The turning iron of a four-pole induction motor, which drives a conveyor drum from inside. Aluminium is cast into it to form the cage.

- Shaft: 25.03 mm across; the core is pressed on and passes 11.1 N m at the motor's peak.
- Stator: 66.5 mm bore, 75 mm long, 24 slots. The air gap is 0.25 mm all round.
- Cage: bars with about 940 mm² of section in total, joined at both ends by rings of 31 mm bore and 65.4 mm outside.
- The surface is ground after casting, with 0.35 mm of stock on the radius.
- Speed: up to 1,800 rpm, either way. It must start smoothly from any position.
- It runs in oil.
- 600 pieces a year.

A 66 mm rotor leaves the 0.25 mm gap in the stator's 66.5 mm bore. The core is a 75 mm stack of stamped M400-50A sheets, interlocked, with a 25 mm bore for the press fit.

It has 22 slots of 43 mm², which gives the 940 mm² of bars. Their number differs from the stator's 24, and they are skewed by 15°, one stator slot, so the teeth never line up all at once and the motor starts smoothly.

Each slot is pear-shaped, 1.6 mm wide near the shaft and 4.6 mm near the rim. The teeth between them therefore stay about 4 mm wide, and no part of a tooth throttles the flux.

The slots are closed, so the melt cannot run out at the rim. Only 0.4 mm of iron covers them, because a thicker bridge would lead more flux past the bars. With the grinding stock it is 0.75 mm, or 1.5 sheet thicknesses, when it is stamped.

The part in CadQuery (millimetres):

```python
"""Rotor core."""

import cadquery as cq

STACK_L = 75
ROTOR_D = 66
BARS, BAR_R, BAR_D, SKEW = 22, (19.5, 30.3), (1.6, 4.6), 15
ROTOR_SHAFT_D = 25


def make_ring(bore, outside, width):
    return cq.Workplane("XY").circle(outside / 2).circle(bore / 2).extrude(width)


def rotor_bars():
    """Pear-shaped bars, skewed by one stator slot."""
    (inner, outer), (small, large) = BAR_R, (d / 2 for d in BAR_D)
    skewed = (
        cq.Workplane("XY")
        .moveTo(inner, -small)
        .lineTo(outer, -large)
        .threePointArc((outer + large, 0), (outer, large))
        .lineTo(inner, small)
        .threePointArc((inner - small, 0), (inner, -small))
        .close()
        .twistExtrude(STACK_L, SKEW)
    )
    return [skewed.rotate((0, 0, 0), (0, 0, 1), 360 * k / BARS) for k in range(BARS)]


stock = 0

core = make_ring(ROTOR_SHAFT_D - 2 * stock, ROTOR_D + 2 * stock, STACK_L)
for bar in rotor_bars():
    core = core.cut(bar)

result = core
```
